- Users step on this part to mount a stretching machine, and rest a foot on it during the exercise. There is one on each side: 4,000 a year.
- It goes over a fixed steel shaft, 25 mm h9, that stands out 149.75 mm from a flat steel cheek.
- An end cap with a spigot, 25 mm in diameter and 3 mm long, is drawn toward the shaft by an M8 screw. This clamp has to hold the peg still and also pull the cheek 0.5 mm inward, so the cap must never land on the shaft.
- Load: a whole user, 1,335 N, anywhere along it.
- Shoes, sweat and daily disinfectant.

The shaft already carries the bending, so the peg is a sleeve that gives the foot a larger, hard-wearing surface and passes the screw's clamp on to the cheek.

Its length decides whether the clamp works. At 155.25 mm it stands 5.5 mm past the shaft. The cap's spigot takes 3 mm of that, and the cheek's way inward another 0.5 mm. 2 mm stays free, so the screw always presses on the peg.

It is sawn from S235 precision tube, 30 mm outside with a 3 mm wall. The raw bore is no fit for the shaft, so it is drilled through to 25.25 mm, which leaves a wall of about 2.4 mm. Both ends are square, since they are the clamping faces. Chrome stands up to shoes.

A smooth peg would be slippery under a shoe once sweat or disinfectant wets it. So this one has a diamond knurl of 1.6 mm pitch, cut 0.5 mm deep to within 5 mm of each end. It is cut before the bore is drilled, while the wall is still 3 mm thick and the drill can clear any squeeze. About 1.9 mm of wall is left under the knurl, which is enough over a shaft that carries the bending. The peg is chromed without polishing, which would blunt the knurl. The price is in the cleaning: the grooves need a brush, where a smooth peg would only need a wipe.

The model shows the knurl as a plain cylinder, as is usual for threads too, and gives its size in a comment.

The model, in OpenSCAD:

```openscad
// Foot peg.

$fn = 96;

SLIP = 0.5; // room between bent, welded and coated pieces
HUB_L = 96;
FLANGE_T = 2.5;
THRUST_T = 1;
FLOAT = 0.5;
JOURNAL_L = HUB_L + 2 * FLANGE_T + FLOAT; // sets the end float between the thrust washers
CHEEK_T = 6;
CHEEK_X = JOURNAL_L / 2 + THRUST_T + SLIP; // the peg screws draw the cheeks onto thrust washers and journal
PEG_D = 30;
PEG_SPAN = 435;
PEG_CAP = 4;
PEG_L = PEG_SPAN / 2 - PEG_CAP - CHEEK_X - CHEEK_T;
SHAFT_HOLE = 25.25;
eps = 0.01;

// drawn plain: a diamond knurl, 1.6 pitch and 0.5 deep, is cut to within 5 of each end
rotate([-90, 0, 0])
    difference() {
        cylinder(d = PEG_D, h = PEG_L);
        translate([0, 0, -eps])
            cylinder(d = SHAFT_HOLE, h = PEG_L + 2 * eps);
    }
```
